Design the wheel of a small wooden car kit. Each car has four, all alike, so 200,000 a year.

Positions are from the outer face of the rail that the wheel runs beside.
- The axle is 2 mm steel wire with a 0.3 mm chamfer. Its end stands 7.5 mm out, and its axis is 15 mm above the floor.
- Leave 0.5 mm of side play against the rail, set without measuring.
- The builder pushes the wheel on by hand, with 100 N at most. It must then carry 7.7 mN m without slipping.
- The axle's end must be covered.
- If the wheel touches the rail, friction must stay low.
- It runs on hard indoor floors and bears up to 50 N when a child leans on the car.
- Keep within 17 mm of the rail.

One polypropylene moulding does it: tough, light and slippery against wood. It is an open drum of 30 mm diameter with a 2 mm spoked face, which keeps most walls at 2 mm or less.

The bore is blind and 7 mm deep. Pushed home, the axle's end meets its floor, which leaves 7.5 - 7 = 0.5 mm of side play with no measuring. Beyond the floor, 2.5 mm of plastic covers the wire.

The bore is 2.1 mm, to guide the wire in square. Three ribs, 0.4 mm wide and 5 mm long, stand on a 1.91 mm circle and crush to grip. I estimate 40 to 80 N to push on and over 20 mN m of hold, both to be tested.

The hub stands 0.5 mm beyond the drum, so only its 4.8 mm end can rub the rail.

The mould parts at the tread's crest. The tread's notches open toward both shoulders, so the two halves draw straight off without slides.

The part in CadQuery (millimetres):

```python
"""Wheel. Its axis is z, which points away from the rail; z = 0 is the drum's inner edge, 1 mm out from the rail's outer face."""

import math
import cadquery as cq

WHEEL_D = 30
AXLE_D = 2
AXLE_L = 80
BORE_PLAY = 0.1  # each moulded bore slips on and leads its shaft in square
RIBS, RIB_W = 3, 0.4  # narrow crush ribs in it do the gripping
PRESS = 0.09  # the circle inside the ribs is this much under the shaft, which covers the scatter of a moulding
WHEEL_RIB_L = 5
SIDE_PLAY = 0.5  # between each hub and its rail
LEAD_IN = 0.3  # at the mouths of bores
FRAME_W = 65  # over the outer faces of the car's two rails
DRAFT = 1
DRUM_W = 8
DRUM_BORE = 26
CROWN = 0.7  # the tread falls by this toward each shoulder
SHOULDER_R = 0.8
WEB_T = 2
ROOT_R = 0.5  # where hubs and the drum meet a web
HUB_D = 5
HUB_OUT = 0.5  # beyond the drum, so that only the hub meets the rail
SPOKES = 6
SPOKE_W = 2.5
WINDOW_IN, WINDOW_OUT = 5, 10  # radii
WINDOW_R = 0.9
TREAD_COUNT = 78
TREAD_ROWS = [(0.3, 0.22, 0), (2.5, 0.7, 0.5)]  # start from the middle, floor below the crest, stagger in pitches
TREAD_NOTCH = (0.3, 0.6)  # width at its start and at the shoulder
SIDEWALL_RISE = 0.3  # from the outer shoulder to the rim of the face
SIPE_IN, SIPE_W, SIPE_DEPTH, SIPE_SLANT = 12.8, 0.45, 0.3, 20  # the tread runs on over the sidewall, to this radius
FACE_D = 24
FACE_Z = 9  # from the drum's inner edge
FACE_R = 0.2
CAP_D, CAP_GROOVE_D, CAP_GROOVE_DEPTH = 3.2, 4.2, 0.3
LUG_HOLE_D, LUG_HOLE_R, LUG_HOLE_DEPTH = 1, 3.8, 0.6
WHEEL_Y = FRAME_W / 2 + SIDE_PLAY + HUB_OUT  # inner edge of the drum


def polar(radius, angle):
    return radius * math.cos(math.radians(angle)), radius * math.sin(math.radians(angle))


def lean(height):
    """How far a drafted wall leans over this height."""
    return height * math.tan(math.radians(DRAFT))


def around(shape, count, start=0):
    """Copies of the shape, evenly spaced about the wheel's axis."""
    return cq.Compound.makeCompound(
        [shape.rotate((0, 0, 0), (0, 0, 1), start + i * 360 / count) for i in range(count)]
    )


def spoke_windows():
    """The six windows between the spokes, the first on +x."""
    half = 180 / SPOKES
    apex = SPOKE_W / 2 / math.sin(math.radians(half))
    inner_y = (WINDOW_IN - apex) * math.tan(math.radians(half))
    outer_angle = half - math.degrees(math.asin(SPOKE_W / 2 / WINDOW_OUT))
    window = (
        cq.Workplane("XY")
        .moveTo(WINDOW_IN, -inner_y)
        .lineTo(*polar(WINDOW_OUT, -outer_angle))
        .threePointArc((WINDOW_OUT, 0), polar(WINDOW_OUT, outer_angle))
        .lineTo(WINDOW_IN, inner_y)
        .close()
        .extrude(WEB_T)
        .edges("|Z")
        .fillet(WINDOW_R)
    )
    return around(window.val(), SPOKES)


def push_fit_bore(shaft_d, depth, rib_l):
    """From its mouth on z = 0: a lead-in, a plain length, and ramps up to the ribs, which run to its far end."""
    slip, grip = (shaft_d + BORE_PLAY) / 2, (shaft_d - PRESS) / 2
    ribs = cq.Workplane("XY").polarArray(slip, 0, 360, RIBS).rect(slip, RIB_W).extrude(depth)
    core = (
        cq.Workplane("XZ")
        .polyline([(0, 0), (slip + LEAD_IN, 0), (slip, LEAD_IN), (slip, depth - rib_l - LEAD_IN),
                   (grip, depth - rib_l), (grip, depth), (0, depth)])
        .close()
        .revolve(360, (0, 0, 0), (0, 1, 0))
    )
    return cq.Workplane("XY").circle(slip).extrude(depth).cut(ribs).union(core)


def tread_notches(start, depth):
    """One notch on each side of the tread's crest; its floor and flanks open toward the shoulder."""
    middle, (narrow, wide) = DRUM_W / 2, TREAD_NOTCH
    floor = cq.Plane(origin=(WHEEL_D / 2 - depth, 0, middle), xDir=(0, 1, 0), normal=(1, 0, lean(1)))
    outline = (
        cq.Workplane(floor)
        .polyline([(0, start), (narrow, start), (wide, middle), (-lean(middle), middle)])
        .close()
        .val()
    )
    notch = cq.Solid.extrudeLinear(outline, [], cq.Vector(1, 0, 0))
    return cq.Compound.makeCompound([notch, notch.mirror("XY", (0, 0, middle))])


crest, middle, web, sidewall = WHEEL_D / 2, DRUM_W / 2, FACE_Z - WEB_T, DRUM_W + SIDEWALL_RISE
hub, rim = HUB_D / 2, FACE_D / 2
bore = push_fit_bore(AXLE_D, AXLE_L / 2 - WHEEL_Y + HUB_OUT, WHEEL_RIB_L)  # its floor stops the axle

outline = (
    cq.Workplane("XY")
    .moveTo(crest - CROWN, 0)
    .threePointArc((crest, middle), (crest - CROWN, DRUM_W))
    .polyline([(rim + lean(FACE_Z - sidewall), sidewall), (rim, FACE_Z), (0, FACE_Z), (0, -HUB_OUT),
               (hub - lean(web), -HUB_OUT), (hub, web), (DRUM_BORE / 2 - lean(web), web), (DRUM_BORE / 2, 0)],
              includeCurrent=True)
    .close()
    .val()
)
section = (
    cq.Sketch()
    .face(outline)
    .vertices(">X")
    .fillet(SHOULDER_R)
    .reset()
    .vertices(cq.selectors.BoxSelector((hub - 0.1, web - 0.1, -1), (DRUM_BORE / 2, web + 0.1, 1)))
    .fillet(ROOT_R)
    .reset()
    .vertices(cq.selectors.BoxSelector((hub, DRUM_W, -1), (SIPE_IN, FACE_Z + 1, 1)))
    .fillet(FACE_R)
    .reset()
)
lug_holes = (
    cq.Workplane("XY", origin=(0, 0, FACE_Z))
    .polarArray(LUG_HOLE_R, 0, 360, SPOKES)
    .circle(LUG_HOLE_D / 2)
    .extrude(-LUG_HOLE_DEPTH)
)
cap_groove = (
    cq.Workplane("XY", origin=(0, 0, FACE_Z))
    .circle(CAP_GROOVE_D / 2)
    .circle(CAP_D / 2)
    .extrude(-CAP_GROOVE_DEPTH)
)
wheel = (
    cq.Workplane("XZ")
    .placeSketch(section)
    .revolve(360, (0, 0, 0), (0, 1, 0))
    .cut(bore.translate((0, 0, -HUB_OUT)))
    .cut(spoke_windows().translate(cq.Vector(0, 0, web)))
    .cut(around(lug_holes.val(), 1))
    .cut(cap_groove)
)

# The tread's notches open toward the shoulders, so that both mould halves draw straight off
for start, depth, stagger in TREAD_ROWS:
    wheel = wheel.cut(around(tread_notches(start, depth), TREAD_COUNT, stagger * 360 / TREAD_COUNT))

sipe = (
    cq.Workplane("XY")
    .box(crest - SIPE_IN, SIPE_W, FACE_Z - DRUM_W, centered=(False, True, False))
    .rotate((0, 0, 0), (0, 0, 1), SIPE_SLANT)
    .translate((SIPE_IN, 0, DRUM_W - SIPE_DEPTH))
)
wheel = wheel.cut(around(sipe.val(), TREAD_COUNT))

result = wheel
```
